Divider between the 13.56 MHz bay (-x) and the drive bay of an RF matching box. Drive-side face x=2; inner faces: base y=2 (rear flange to y=18), lid y=124, rear panel z=5 (lip to z=21).

On the drive side, at (y;z): NEMA 17 motors, 0.4 N m (48;79,242), geared to potentiometers, 10 mm bush (83;79,242); 80 mm fan blowing toward -x (64;160.5), M4 71.5 square; thermostat, 16 mm cap (19;211), M3 at z±12; chamber switch (108;217), M3 at z±11; lid switch (110.5;268), M2 at z±4.75, set 2 mm in y. From the RF side, an M12 gland at (60.35;25) clamps an 18 mm tube that stands in the drive bay.

M4 screws from base: x=-12, z=52,106,215,269; x=-8, z=21,154. M3 from lid: x=-9, z=65,135,205,275; from rear: x=9.5, y=26,106.

A detector tray under an N jack rests at z=288, M3 at x=-42, y=21,95.

A resistor's live end is at (-19,114,39). Air holes 4 mm at most. Rooms 5-40 C. 400 a year.

One sheet has to screen the RF bay and locate both drives. I cut and fold it from 2 mm 5052-H32 aluminium with a conductive coat.

The motor pilots (22.15 mm) and potentiometer holes (10.15 mm) are cut in the same blank, so assembly can shift the 35 mm gear centres only by the play in these holes. At full torque each motor screw sees 0.4/(4 × 0.0219) = 4.6 N, which is little for the sheet.

Flanges with press nuts meet the base, lid and rear panel. The lid flange starts at z=56, 17 mm beyond the resistor's live end. The upper edge folds into a 51 mm shelf that supports the tray, and so shares the push of a plug. The shelf runs to within 0.5 mm of base and lid to close the bay.

The fan blows through a grille of 4 mm holes at 6 mm pitch, so the opening stays screened. The lid switch has slots with 2 mm of travel toward the lid, to set its switching point.

The thermostat's two screws pass through plain 3.4 mm holes into loose M3 nuts. These holes sit 12 - 8.25 = 3.75 mm from the edge of its 16.5 mm hole. An M3 press nut needs about 4.8 mm, so the edge would bulge toward the cap and the nuts would hold poorly. A loose nut reaches only 3.2 mm at its corners, so it seats fully on the sheet and clears the cap.

The part in build123d (millimetres):

```python
"""Motor partition."""

from build123d import *

X, Y, Z = Vector(1, 0, 0), Vector(0, 1, 0), Vector(0, 0, 1)
MIN, CENTER, MAX = Align.MIN, Align.CENTER, Align.MAX
CUT = Mode.SUBTRACT


def corners(centre, wide, high):
    return [(centre[0] + i * wide / 2, centre[1] + j * high / 2) for i in (-1, 1) for j in (-1, 1)]


CLEAR = {2: 2.4, 3: 3.4, 4: 4.5, 5: 5.5, 6: 6.6}
CLINCH_HOLE = {3: 4.2, 4: 5.4, 5: 6.4}
LENGTH, DEPTH, HEIGHT = 430, 124, 340
SHEET, LIP = 2, 18
REAR = 3
TOP = REAR + HEIGHT
SEAM = 11
SEAM_Y = (26, 106)
FAN = 80
FAN_HOLES = 71.5
FAN_Y = 64
MESH_HOLE, MESH = 4, [(3 * i, 5.2 * j) for j in range(-7, 8) for i in range(-12 + j % 2, 13, 2)]  # 40% open
GRILLE = [p for p in MESH if 15 < Vector(p).length < FAN / 2 - 3]
HF_JACK = (171, 58)
VENT_STEP = 6.3
VENT_Y = 32
HF_FIELD = (36, 28)


def vent(column, row, field=HF_FIELD):
    return field[0] + column * VENT_STEP, VENT_Y + row * VENT_STEP


REAR_CHOKE = [vent(3, 5), vent(18, 4)]
REAR_MOTOR_WALL = [(234.5, y) for y in SEAM_Y]
LOAD_Z, TUNE_Z = 242, 79
AXES_Z = (LOAD_Z, TUNE_Z)
END_X = 54
END_SPAN = 54
BASE_END = [(END_X, z + s * END_SPAN / 2) for z in AXES_Z for s in (-1, 1)]
BASE_MOTOR_SUNK = [(213, z) for _, z in BASE_END]
BASE_MOTOR_PAN = [(217, z) for z in (21, 154)]
AXIS_Y = 48
COIL = Vector(76, 60, (LOAD_Z + TUNE_Z) / 2)
TRAY_Z = 290
CAN_X = (-66, 24)
CAN_WIDE = 56
CAN_SCREWS = corners((sum(CAN_X) / 2, 0), 66, CAN_WIDE + 18)
SHELF_X, SHELF_Z = 176, TRAY_Z - SHEET  # the motor partition's upper flange carries the tray under the jack
MOTOR_WALL_X = 225
MOTOR_X = MOTOR_WALL_X + SHEET
MOTOR_HOLES = 31
MOTOR_PILOT = 22
MODULE = 1
PINION_TEETH = 30
WHEEL_TEETH = 40
POT_Y = AXIS_Y + MODULE * (PINION_TEETH + WHEEL_TEETH) / 2
POT_BUSH = 10
LID_MOTOR_WALL = [(MOTOR_X - SEAM, z) for z in range(65, TRAY_Z, 70)]
HF_FAN = (FAN_Y, COIL.Z)
SWITCH_AT = (DEPTH - 13.5, 268)
SWITCH_HOLES = 9.5
SWITCH_SETTING = 2
CHAMBER_SWITCH = (108, 217)
CHAMBER_HOLES = 22
THERMOSTAT, THERMOSTAT_CAP, THERMOSTAT_HOLES = (19, 211), 16, 24
CHOKE_Y, CHOKE_Z = sum(y for _, y in REAR_CHOKE) / 2, 25
GLAND_THREAD = 12


def seats(way, level, points):
    """Places that look along way, on the plane square to it at that level."""
    k = [abs(c) for c in way].index(1)
    return [Plane((*p[:k], level, *p[k:]), x_dir=Z if k == 0 else X, z_dir=way).location for p in points]


def block(x, y, z, mode=Mode.ADD):
    with Locations((sum(x) / 2, sum(y) / 2, sum(z) / 2)):
        Box(*(abs(b - a) for a, b in (x, y, z)), mode=mode)


def holes(d, places, depth=SHEET):
    with Locations(*places):
        Hole(d / 2, depth)


def slots(d, travel, places, depth=SHEET):
    with Locations(*places):
        Box(travel, d, 2 * depth, mode=CUT)
        holes(d, [(s, 0) for s in around(travel)], depth)


def perforation(centre, pattern):
    holes(MESH_HOLE, seats(X, 0, [(centre[0] + y, centre[1] + z) for y, z in pattern]))


def fold(edge, out, up, length, height, t):
    """A bend at an inside radius of one thickness, and its leg; edge is the middle of the sharp outside corner."""
    with BuildSketch(Plane(edge, x_dir=out, z_dir=out.cross(up))) as section:
        with Locations((-2 * t, 2 * t)):
            Circle(2 * t)
            Circle(t, mode=CUT)
            Rectangle(2 * t, 2 * t, align=(MIN, MAX), mode=Mode.INTERSECT)
        with Locations((0, 2 * t)):
            Rectangle(t, height - 2 * t, align=(MAX, MIN))
    extrude(section.sketch, length / 2, both=True)


def flange(edge, out, up, length, height=LIP, relief=False):
    """Folds the sheet's edge that faces out toward up. Without reliefs the whole edge is set back."""
    with Locations(Plane(edge, x_dir=out, z_dir=out.cross(up))):
        Box(2 * SHEET, SHEET, length + 2 * SHEET if relief else 2 * LENGTH, align=(MAX, MIN, CENTER), mode=CUT)
        if relief:
            holes(SHEET, seats(Y, 0, pair((-2 * SHEET, 0), length + SHEET)))
    fold(edge, out, up, length, height, SHEET)


def around(size):
    return -size / 2, size / 2


def pair(centre, span):
    return [(centre[0], centre[1] + s) for s in around(span)]


INNER = (REAR + SHEET, TOP - SHEET)
SETBACK = 2 * SHEET + 1
SIDE_Y = (LIP + 1, DEPTH - 8)  # a flange that lies between the base's and the lid's
SIDE_MID, SIDE_LONG = sum(SIDE_Y) / 2, SIDE_Y[1] - SIDE_Y[0]

middle, length = (INNER[0] + SHELF_Z) / 2, SHELF_Z - INNER[0] - 2 * SETBACK
shelf = [Pos(*HF_JACK) * p for p in seats(Z, SHELF_Z, CAN_SCREWS[2:])]
with BuildPart() as wall:
    block((0, SHEET), (SHEET, DEPTH), (INNER[0], SHELF_Z))
    flange((0, SIDE_MID, INNER[0]), -Z, X, SIDE_LONG)
    flange((SHEET, (SHEET + DEPTH) / 2, SHELF_Z), Z, -X, DEPTH - SHEET - 2 * SETBACK, MOTOR_X - SHELF_X)
    flange((SHEET, SHEET, middle + 2), -Y, -X, length - 4, LIP + 3)
    flange((SHEET, DEPTH, middle + 23), Y, -X, length - 46)  # stops short of the bleed resistor
    # Web and shelf run on to within 0.5 of lid and base.
    block((0, SHEET), (SIDE_MID, DEPTH - 0.5), (REAR + LIP + 1, 52))
    block((SHELF_X - MOTOR_WALL_X, -2 * SHEET), (SHEET + 0.5, DEPTH - 0.5), (SHELF_Z - SHEET, SHELF_Z))
    for size, places in ((4, seats(Y, SHEET, BASE_MOTOR_SUNK + BASE_MOTOR_PAN)),
                         (3, seats(Z, INNER[0], REAR_MOTOR_WALL) + seats(Y, DEPTH, LID_MOTOR_WALL) + shelf)):
        holes(CLINCH_HOLE[size], [Pos(-MOTOR_WALL_X, 0, 0) * p for p in places])
    for z in AXES_Z:
        holes(MOTOR_PILOT + 0.15, seats(X, 0, [(AXIS_Y, z)]))
        holes(CLEAR[3], seats(X, 0, corners((AXIS_Y, z), MOTOR_HOLES, MOTOR_HOLES)))
        holes(POT_BUSH + 0.15, seats(X, 0, [(POT_Y, z)]))
    holes(GLAND_THREAD + 0.3, seats(X, 0, [(CHOKE_Y, CHOKE_Z)]))
    perforation(HF_FAN, GRILLE)  # screens the fan, which blows along the coil
    holes(CLINCH_HOLE[4], seats(X, 0, corners(HF_FAN, FAN_HOLES, FAN_HOLES)))
    holes(THERMOSTAT_CAP + 0.5, seats(X, 0, [THERMOSTAT]))
    holes(CLEAR[3], seats(X, 0, pair(THERMOSTAT, THERMOSTAT_HOLES)))  # loose nuts: the cap's hole is too near for press nuts
    holes(CLINCH_HOLE[3], seats(X, 0, pair(CHAMBER_SWITCH, CHAMBER_HOLES)))
    slots(CLEAR[2], SWITCH_SETTING, [p * Rot(0, 0, 90) for p in seats(X, 0, pair(SWITCH_AT, SWITCH_HOLES))])

result = wall.part
```
